Two of the four brushes in a 12 V starter are earthed. This plate takes their current to the aluminium end cover and carries the moulded brush holder.

Everything is placed from the motor's axis. The cover has two raised pads, 12 mm across, at radius 23.5, at 33° and 213°; an M4 screw comes through each from outside and must pull the plate down. The holder is fixed by two 3 mm rivets at radius 25.5, at 60° and 240°, whose tails are rolled over on the plate's underside. Each earthed brush's copper lead is brazed to the plate at radius 28, beside a screw. A bearing boss 29 mm across stands in the middle, and the cover's bore is 62 mm.

Each lead carries 175 A for up to 5 s. Carbon dust and some damp. We need 200,000 a year.

I choose a flat steel ring, 60 mm outside and 32 mm inside, which clears the bore by 1 mm and the boss by 1.5 mm a side.

It is DC01, 2 mm thick. The screws thread straight into it, with nearly three turns of M4, so no nuts are needed inside the cover. Steel conducts worse than copper, but the current travels only 4.5 mm from each lead to its screw and pad, so the path hardly matters. The rivets' tails also get firm metal to roll on.

Piercing, tapping and blanking follow one another in a progressive die. The rivet holes are 3.1 mm and leave almost 3 mm of metal to the edge. Tin plating keeps the contact on the pads sound.

CAD program (CadQuery, mm):

```python
"""Brush plate."""

from math import cos, radians, sin
import cadquery as cq


def polar(r, angle, about=(0, 0)):
    return about[0] + r * cos(radians(angle)), about[1] + r * sin(radians(angle))


BRUSH_PLATE = (32, 60, 2)
EARTH_ANGLES = (33, 213)
RIVET_D = 3
PLATE_SCREWS, HOLDER_RIVETS = [polar(23.5, a) for a in EARTH_ANGLES], [polar(25.5, a + 27) for a in EARTH_ANGLES]


def make_washer(hole, d, t):
    return cq.Workplane("XY").circle(d / 2).circle(hole / 2).extrude(t)


result = (
    make_washer(*BRUSH_PLATE)
    .cut(cq.Workplane("XY").pushPoints(HOLDER_RIVETS).circle(RIVET_D / 2 + 0.05).extrude(BRUSH_PLATE[2]))
    .cut(cq.Workplane("XY").pushPoints(PLATE_SCREWS).circle(2).extrude(BRUSH_PLATE[2]))
)
```
